A servo motor looks out of the robot's elbow through a square hole, and the gap round it lets in grinding dust. Design what closes it.

The hole is 68 mm square. It is split across the middle: one half is in the housing, with corner radii of 4 mm, the other in a cover that is put on last. The cover's half has sharp corners, and its sides lean in by 3°, from 68 mm apart at the split to 64.4 mm at the closed end. The motor is centred in it and is an octagon, 60 mm across each pair of flats. Its rear end is round, 50 mm across, and free until the cover goes on.

Motor and housing don't move against each other, but their positions vary by a few tenths. The motor gets warm. We build 4,000 robots a year.

The gap is 4 mm wide on its four sides, varies by tenths and is closed by a cover that comes down from one side. A soft ring that is squeezed in takes all of that, where a rigid one would need a fit to three pieces.

I choose closed-cell foam, 12 mm thick, which doesn't soak up oil or water. The outside is 70 mm square, and its corners, of 4 mm radius, still reach 0.8 mm past the cover's sharp ones. The hole is an octagon of 58 mm across flats, so the ring is 6 mm wide on the four sides and is pressed to 4 there, and to 3.3 where the cover's sides lean in. That squeeze also holds it in place without glue.

It slips over the motor's 50 mm tail and grips the flats, and the cover then closes on it. Outline and hole are both straight cuts through one sheet, so a steel-rule die makes the piece in one stroke.

CAD program (CadQuery, mm):

```python
"""Motor collar."""

import cadquery as cq

ROLL_MOTOR_FRAME = 60
NOTCH_HALF = 34
T = 12

outline = (
    cq.Workplane("XY")
    .rect(2 * (NOTCH_HALF + 1), 2 * (NOTCH_HALF + 1))
    .extrude(T)
    .edges("|Z")
    .fillet(3 + 1)
)

cutout = (
    cq.Workplane("XY")
    .transformed(rotate=(0, 0, 22.5))
    .polygon(8, ROLL_MOTOR_FRAME + 0.6)
    .offset2D(1, "arc")
    .extrude(T)
)

result = outline.cut(cutout)
```
